Each robot needs two of these, 1,600 a year, to keep splashes out between a moulded cover with a 2.5 mm edge and the 6 mm rim of the shoulder, which steel sleeves hold 1 mm apart. In mm forward of the base axis and above the bench, the rim's outline is a taut line round radii of 7 about (67, 193), 67 about (30, 330), 40 about (-24, 236) and 18 about (-46, 204), with a hollow of 170 about (244, 222) in front. The 6 mm sleeves stand on bosses of 6.4 mm radius, which widen the rim, at (67, 193), (73.5, 262), (92.5, 330), (38, 392), (-26.5, 356.5), (-49, 277) and (-59.5, 204), and round the one at (-49, 277) a moulding scar needs a free radius of 4 mm. On the side where the motor and its reducer go in, their way is milled through some bosses, which then reach less far inward from the sleeve's middle: 4 mm at (-59.5, 204), and about 5.2 mm at (92.5, 330), (38, 392) and (-26.5, 356.5). On the other side only the boss at (-59.5, 204) is cut, to 5.4 mm.

A cover that comes off for service wants a seal that seats at low force and can be used again. Closed-cell EPDM foam, 1.5 mm thick, is squeezed by a third in the 1 mm gap, pushes with about 50 kPa and doesn't soak up water.

The strip is 4.4 mm wide: it lies on the 6 mm rim and reaches 2 mm inside the cover's edge, which forgives a careless fit. Most sleeves stand so near the outline that foam outside them would be a thread that tears. There the strip has a notch open to the outside and runs on round the inside of the sleeve, 3 mm wide. Only the sleeve at the lower front corner gets a closed hole. The cut-outs have 0.2 mm of room round the sleeves, and 1 mm at the scar. At (-59.5, 204) on the motor's side, the cut boss carries only 4 - 3.2 = 0.8 mm of the foam's 3 mm. The room of 0.2 mm and an error of 0.5 mm in the die-cut edge can take 0.7 mm of that, and the 0.1 mm left can't be relied on to keep splashes out. So that notch, 6.4 mm wide, is filled with neutral-cure silicone from outside, once the cover's screws are tight, so that none gets under the sleeve. It has a day to cure before the robot meets splashes. Whenever the cover has been off, the old silicone is peeled away and the notch is filled afresh. A steel-rule die cuts the outline and all openings in one stroke.

The model, in CadQuery:

```python
"""Shoulder gasket, drawn lying flat: x is forward of the base axis, y is the height above the bench, z is the thickness."""

import math
import cadquery as cq

J2_X, J2_Z = 30, 330
GASKET = 1.5
GASKET_WIDTH = 4.5
GATED_SLEEVE = {"shoulder": 5, "arm": 5, "forearm": 4, "cap": 0}
GATE_ROOM = 1
SLEEVE_ROOM = 0.2
COVER_SLEEVE = {3: (3.2, 4.5), 4: (4.3, 6)}
CHEEK = [(67, 193, 7), (244, 222, -170), (J2_X, J2_Z, 67), (-24, 236, 40), (-46, 204, 18)]
SHOULDER_COVER_SCREWS = [(67, 193), (73.5, 262), (92.5, J2_Z), (38, 392), (-26.5, 356.5), (-49, 277), (-59.5, 204)]  # the last two, at the back; on the motor's side, the last one's notch is filled with silicone when the cover is on


def arcs(circles, inset=0.0):
    """Start, middle and end of an outline's arc on each of its circles."""
    normals = [math.atan2(b[1] - a[1], b[0] - a[0]) - math.acos((a[2] - b[2]) / math.dist(a[:2], b[:2])) for a, b in zip(circles, [*circles[1:], circles[0]])]
    found = []
    for (x, y, r), start, end in zip(circles, [normals[-1], *normals], normals):
        sweep = (end - start) % math.tau if r >= 0 else -((start - end) % math.tau)
        radius = r - inset
        found.append([(x + radius * math.cos(start + f * sweep), y + radius * math.sin(start + f * sweep)) for f in (0, 0.5, 1)])
    return found


def outline(circles, inset=0.0):
    corners = arcs(circles, inset)
    wire = cq.Workplane("XY").moveTo(*corners[0][0])
    for arc, following in zip(corners, corners[1:]):
        wire = wire.threePointArc(arc[1], arc[2]).lineTo(*following[0])
    return wire.threePointArc(corners[-1][1], corners[-1][2]).close()


def closest(point, circles, inset=0.0):
    """The outline's closest point to the given one."""
    px, py = point
    corners = arcs(circles, inset)
    found = []
    for (x, y, r), arc, following in zip(circles, corners, [*corners[1:], corners[0]]):
        (ax, ay), (bx, by) = arc[2], following[0]
        along = ((px - ax) * (bx - ax) + (py - ay) * (by - ay)) / math.dist(arc[2], following[0]) ** 2
        along = min(max(along, 0), 1)
        found.append((ax + along * (bx - ax), ay + along * (by - ay)))
        reach = math.dist(point, (x, y))
        if reach > 0:
            scale = abs(r - inset) / reach
            on_circle = (x + scale * (px - x), y + scale * (py - y))
            if math.dist(on_circle, arc[1]) <= math.dist(arc[0], arc[1]):
                found.append(on_circle)
    return min(found, key=lambda p: math.dist(p, point))


edge = outline(CHEEK, inset=0.1).extrude(GASKET)
inner = outline(CHEEK, inset=GASKET_WIDTH).extrude(GASKET)
points = SHOULDER_COVER_SCREWS
size = 4
gated = GATED_SLEEVE["shoulder"]

strip = edge.cut(inner)
for k, point in enumerate(points):
    hole = COVER_SLEEVE[size][1] / 2 + (GATE_ROOM if k == gated else SLEEVE_ROOM)
    strip = strip.union(cq.Workplane("XY").moveTo(*point).circle(hole + 3).extrude(GASKET))
    rim = closest(point, CHEEK, inset=0.1)
    if math.dist(rim, point) < hole + 2.3:  # a sleeve at the very edge has a notch in place of a hole
        opening = outline([(*point, hole), (*rim, hole)])
    else:
        opening = cq.Workplane("XY").moveTo(*point).circle(hole)
    strip = strip.cut(opening.extrude(GASKET))

result = strip.intersect(edge).clean()
```
